- Joins the two uprights of an inverter's wall bracket, so that one fitter can hold the bracket up, mark it and bolt it on as a unit.
- The uprights are galvanised steel, 34 mm wide, with their middles 746 mm apart. Each has two M5 threads in its front face, at ±365 and ±381 mm from the bracket's middle, all at one height.
- The uprights' spacing must be adjustable by at least 1 mm at each end, to suit the inverter's rails.
- Room: 15 mm in front of the uprights, before the inverter's air duct.
- Load: handling only. An upright weighs about 0.8 kg. Each bracket arm has its own wall bolt, so the inverter's weight doesn't pass through this part.
- Outdoors behind the inverter, in damp air.
- 20,000 a year.

This bar only sets a distance and keeps two uprights parallel until the wall bolts are in. It can be light, but over 778 mm it mustn't flop.

I fold it from 2 mm galvanised strip into a channel 30 mm high and 12 mm deep. A flat strip of that height has 30 × 2³ / 12 = 20 mm⁴ against bending toward the wall; the channel has about 1,200 mm⁴, some 60 times as much. The 12 mm depth leaves 3 mm of the 15 mm available.

Each end has two slots, 16 mm apart, because a single screw would let the upright swing. They are 8 × 5.5 mm and lie lengthwise, so an M5 screw can shift 1.5 mm either way to match the rails.

Pre-galvanised strip needs no coating after pressing. The zinc beside the thin cut edges protects them too.

The model, in FreeCAD:

```python
"""Tie bar."""

import FreeCAD as App
import Part
from FreeCAD import Vector


def both(*values):
    """Each value on both sides of zero."""
    return sorted({side * v for v in values for side in (-1, 1)})


def row(count, pitch, middle=0):
    return [middle + (k - (count - 1) / 2) * pitch for k in range(count)]


CLEAR = {3: 3.4, 4: 4.5, 5: 5.5, 6: 6.6, 8: 9}
PLATE_X = 373
TIE_L = 778
TIE_H = 30
TIE_D = 12
TIE_T = 2
TIE_SCREWS, TIE_SLOT = row(2, 16, PLATE_X), 8


def oblong(width, height, x):
    """A slot's face in the XZ plane, long side along x."""
    r = height / 2
    a, b = x - width / 2 + r, x + width / 2 - r
    return Part.Face(Part.Wire([
        Part.LineSegment(Vector(a, 0, -r), Vector(b, 0, -r)).toShape(),
        Part.Arc(Vector(b, 0, -r), Vector(b + r, 0, 0), Vector(b, 0, r)).toShape(),
        Part.LineSegment(Vector(b, 0, r), Vector(a, 0, r)).toShape(),
        Part.Arc(Vector(a, 0, r), Vector(a - r, 0, 0), Vector(a, 0, -r)).toShape(),
    ]))


def rounded_bar(depth, height, top, radius):
    """A bar along x below y = top, with its two long edges there rounded."""
    bar = Part.makeBox(TIE_L, depth, height, Vector(-TIE_L / 2, top - depth, -height / 2))
    edges = [e for e in bar.Edges
             if abs(e.CenterOfMass.y - top) < 1e-4 and abs(e.Length - TIE_L) < 1e-4]
    return bar.makeFillet(radius, edges)


# the inside radius of the bends is one thickness
outside = rounded_bar(TIE_D, TIE_H, 0, 2 * TIE_T)
inside = rounded_bar(TIE_D - TIE_T, TIE_H - 2 * TIE_T, -TIE_T, TIE_T)
part = outside.cut(inside)

# sets the bracket to the rails' width
for x in both(*TIE_SCREWS):
    part = part.cut(oblong(TIE_SLOT, CLEAR[5], x).extrude(Vector(0, -TIE_T, 0)))

result = part
Part.show(result)
```
